The motor board of a mobile robot has no fan, so its heat has to go into the steel wall behind it. Design the part between the two. It should also let a mechanic take the board out as a unit.

Take the board's centre as datum. The board is 230 x 156 mm, and its underside sits 8 mm off the wall. Six M3 screws hold it, at 0 and ±109 across and ±72 up. The warm transistors lie over a soft thermal pad, 200 x 24 mm and 4.5 mm thick when free, along the board's middle; it should end up squeezed by 0.5 mm. Allow for 30 W.

The wall has M5 threads at ±80 across and ±87 up. Stay within 117 mm to the right and 97 mm upward, where resistors and cable grommets begin. The compartment is sealed against dust. We need 500 a year.

The pad fixes the thickness: 8 mm to the board less 4 mm of squeezed pad leaves 4 mm of plate. Aluminium spreads the heat well at that thickness. 30 W enter through 200 x 24 mm, 0.6 W/cm², and leave over the plate's 230 x 190 mm at about 0.07 W/cm².

It is a flat laser-cut blank of 5052, with no bends to spoil the contact. I leave it bare, since a coat of paint would sit in the heat's path.

The width is the board's own. The height is set by the M5 screws: at ±87 their 9.5 mm heads clear the board's edge by about 4 mm, so four screws free plate and board together, and the plate ends 8 mm beyond them. Fourteen 4.2 mm holes take pressed-in standoffs, 8 mm long from the back face, which set the board's height directly from the wall side.

Six of them stand at the board's outer screws. Alone, these wouldn't squeeze the pad by its 0.5 mm. At a soft pad's 20 kPa or so that takes about 100 N over 200 x 24 mm, but the board is 1.6 mm thick and would be free over the 144 mm between its two rows of screws, where some 28 N bow it by 1 mm. It would lift in the middle and leave the pad squeezed by less than 0.1 mm.

So the other eight stand close beside the pad, at ±30 and ±90 across and ±18 up, with room for the pad to bulge. Across the pad the board then spans 36 mm, a quarter as much, and is 64 times as stiff: 100 N bow it by 0.06 mm, and the 60 mm from one standoff to the next along the pad add about as much. The pad stays squeezed by 0.5 mm at the standoffs and by about 0.4 mm between them. I ask the board's designer for eight 3.2 mm holes to match, with tracks and parts kept clear of the 5.7 mm heads of their M3 screws.

CAD program (build123d, mm):

```python
"""Heat spreader."""

from build123d import *

CLEAR = {2.5: 2.9, 3: 3.4, 3.5: 3.9, 4: 4.5, 5: 5.5, 6: 6.6, 8: 9, 10: 11, 12: 13.5}  # clearance holes, ISO 273
STANDOFF_HOLE = 4.2
MOTOR_BOARD_AT = (-54, 168)
SPREADER = (230, 190, 4)
MOTOR_BOARD_HOLES = [(x, y) for x in (-109, 0, 109) for y in (-72, 72)]
PAD_HOLES = [(x, y) for x in (-90, -30, 30, 90) for y in (-18, 18)]  # standoffs beside the thermal pad hold the board down on it
SPREADER_SCREWS = [(MOTOR_BOARD_AT[0] + y, MOTOR_BOARD_AT[1] + z) for y in (-80, 80) for z in (-87, 87)]
CUT = Mode.SUBTRACT


def punch(points, diameter):
    """Round holes in the open sketch."""
    with Locations(*points):
        Circle(diameter / 2, mode=CUT)


with BuildPart() as spreader:
    with BuildSketch():
        RectangleRounded(*SPREADER[:2], 4)
        punch(MOTOR_BOARD_HOLES + PAD_HOLES, STANDOFF_HOLE)
        punch([(y - MOTOR_BOARD_AT[0], z - MOTOR_BOARD_AT[1]) for y, z in SPREADER_SCREWS], CLEAR[5])
    extrude(amount=SPREADER[2])

result = spreader.part
```
